Two of these hold a robot's sealed acrylic tube down in its cradles. Number needed: 60 a year.

Sizes are from the tube's axis.

- The tube is 114.3 in diameter and wrapped in soft EPDM of 40 Shore A, 3 thick, which should be squeezed by 15 to 20%, the same every time it is closed.
- The cradle below is 12 wide. Its flat ears lie level with the axis, reach 80 to each side and have 5.5 holes at ±73 for M5 bolts.
- Neighbouring foam leaves a round-ended slot 17 wide that reaches 83 to each side.
- A knock of 5 g on the 4.6 kg tube pulls each strap outward with about 115 N.
- It lives in sea water and comes off whenever the tube is lifted out. It must not scratch the acrylic.

The squeeze has to repeat whoever tightens the bolts, so the ears shut flat on the cradle's ears and the shape sets it. A saddle radius of 59.65, taken over the strap's coat, leaves 2.5 for the 3 mm rubber: 17%, as long as the arch does not stretch.

The strap is anodised aluminium 6061 with a coat of nylon powder 0.1 thick all over. HDPE would not corrode, and it is soft beside acrylic, but it would stretch too far here, as the arch's sum shows. The strap is milled as a flat profile from 12 mm plate, so its width matches the cradle, and the bolt holes are drilled across before it is anodised and coated. It weighs 41 g. In the sea the two straps weigh about 0.5 N more than HDPE ones would, which 8 mm off each of the robot's two trim bars gives back at the float test.

The arch is 5 thick. Rubber squeezed by 17% pushes on it with about 0.45 MPa if its faces can slide, which pulls each leg with 0.45 × 59.65 × 12 = 320 N, or 320 / (5 × 12) = 5.3 MPa, for as long as the strap is shut. If both faces grip, a strip four times as wide as thick pushes with up to about 1.5 MPa, and the pull rises to 1.5 × 59.65 × 12 = 1070 N, or 1070 / (5 × 12) = 18 MPa. The knock adds about 58 N in each leg, or 58 / (5 × 12) = 1 MPa. HDPE would bear the lesser pull, but not 18 MPa for months. With a modulus of about 900 MPa it would stretch by 0.6% even under the lesser pull of the rubber alone, which would open the arch's radius of 62 by 0.37. The squeeze would then settle at about 12% at best, under the 15% needed, and creep would take more. Aluminium has a modulus of about 69000 MPa, so even with the rubber gripped the arch opens by only 18 / 69000 × 62 = 0.016, which keeps the squeeze within the 15 to 20%.

The coat keeps the hard anodising off the acrylic, and the stainless bolts off the aluminium, which they would corrode in the sea. It draws the saddle in by 0.1 and lifts the ears by 0.1. A saddle cut at 59.65 would then squeeze the rubber by 0.6 / 3 = 20% beside the ears, with nothing left for a thicker coat. So the metal is cut at 59.75, round a point 0.1 below the ears' undersides. Over the coat that makes 59.65 from the tube's axis, and the squeeze is 0.5 / 3 = 17% all round. The saddle's two long edges are rounded by 0.5 and all other edges, which the model leaves sharp, are broken by 0.3 before coating, since powder pulls thin on a sharp edge.

The ears are 10 thick, since they carry the bolts' clamping and the offset between arch and bolt. They reach ±80, with 5.5 holes at ±73, which the coat narrows to 5.3. R4 where arch and ear meet spreads the bending there, and R2 takes the sharp edge off the ear ends.

The model, in FreeCAD:

```python
"""Strap."""

import FreeCAD as App
import Part
from FreeCAD import Vector

SIDES = (-1, 1)
CLEAR = {3: 3.4, 4: 4.5, 5: 5.5, 8: 9, 10: 10.2}  # clearance holes
FACE_EDGE_R = 2
TUBE_D = 114.3
STRAP_W = 12
STRAP_WALL = 5
LINER_T = 3
LINER_SQUEEZE = 0.5
SADDLE_R = TUBE_D / 2 + LINER_T - LINER_SQUEEZE
COAT = 0.1  # nylon powder all over, on anodised aluminium 6061
SADDLE_EDGE_R = 0.5  # powder pulls thin on a sharp edge
EAR_X, EAR_T, STRAP_BOLT_X, CRADLE_R = 80, 10, 73, 4  # the ears shut on each other, which sets the liner's squeeze


def ear_edges(shape):
    """The upright edges along the top of the ears."""
    return [
        e for e in shape.Edges
        if abs(e.CenterOfMass.z - STRAP_W / 2) < 0.01 and abs(e.CenterOfMass.y - EAR_T) < 0.01
    ]


strap = Part.makeCylinder(SADDLE_R + STRAP_WALL, STRAP_W, Vector(0, 0, 0), Vector(0, 0, 1), 180)
strap = strap.fuse(Part.makeBox(2 * EAR_X, EAR_T, STRAP_W, Vector(-EAR_X, 0, 0)))
# the coat draws the saddle in and lifts the ears
strap = strap.cut(Part.makeCylinder(SADDLE_R + COAT, STRAP_W + 2, Vector(0, -COAT, -1)))
strap = strap.removeSplitter()

strap = strap.makeFillet(CRADLE_R, [e for e in ear_edges(strap) if abs(e.CenterOfMass.x) < EAR_X - 0.01])
strap = strap.makeFillet(FACE_EDGE_R, [e for e in ear_edges(strap) if abs(e.CenterOfMass.x) > EAR_X - 0.01])

saddle_edges = [
    e for e in strap.Edges
    if isinstance(e.Curve, Part.Circle) and abs(e.Curve.Radius - SADDLE_R - COAT) < 0.01
]
strap = strap.makeFillet(SADDLE_EDGE_R, saddle_edges)

for s in SIDES:
    strap = strap.cut(
        Part.makeCylinder(CLEAR[5] / 2, EAR_T + 2, Vector(s * STRAP_BOLT_X, -1, STRAP_W / 2), Vector(0, 1, 0))
    )

result = strap
Part.show(result)
```
